400 a year: the metal contact through which a lobby robot charges, two to a robot, at 7 A and up to 29.2 V.

It sits in a plastic block in the robot's rear, its axis square to the block. Take its seat as datum. The block's outer face is 2 mm above the seat and its back 14 below. A sprung contact in the dock presses on the outer end, which must stand proud of the block; the robot docks a few millimetres off, so a broad face helps. Keep within a 24 mm circle.

Behind the block come, in turn, a 1.6 washer, a 5.2 nut, a 1.2 ring lug, another washer and a lock nut up to 8 mm high, all M6. The contact mustn't turn while these are tightened, and nothing can hold it from outside. The face is rubbed several times a day.

Since nothing can hold it from outside, the contact must lock itself in the block. I make the head a hexagon, 19.05 mm across flats, which can lie in a matching pocket. Hexagon bar gives that shape for nothing: it is sawn off, and the stud is turned. C360 brass conducts well and cuts cleanly; 5 µm of nickel protects the rubbed face.

The head is 5 mm thick, so it stands 3 mm proud of the block. Its corners measure 22 mm, inside the 24 allowed, and the rim is chamfered 0.7 so that the dock's contact slides on.

The stack below the seat adds up to at most 14 + 1.6 + 5.2 + 1.2 + 1.6 + 8 = 31.6 mm, so the 6 mm stud is 33 long. At 7 A it carries about 0.4 A/mm² at the root of its thread.

CAD program (OpenSCAD, mm):

```openscad
// Charge contact.

$fn = 96;

eps = 0.01;

flats = 19.05;
head = 5;
length = 33;
shank_radius = 3;
contact_chamfer = 0.7;

module hex_head() {
    intersection() {
        linear_extrude(head)
            circle(r = flats / 2 / cos(30), $fn = 6);
        cylinder(
            h = head,
            r1 = flats / 2 + head - contact_chamfer,
            r2 = flats / 2 - contact_chamfer
        );
    }
}

module shank() {
    rotate_extrude()
        polygon([
            [0, -length],
            [shank_radius - contact_chamfer, -length],
            [shank_radius, -length + contact_chamfer],
            [shank_radius, eps],
            [0, eps]
        ]);
}

union() {
    hex_head();
    shank();
}
```
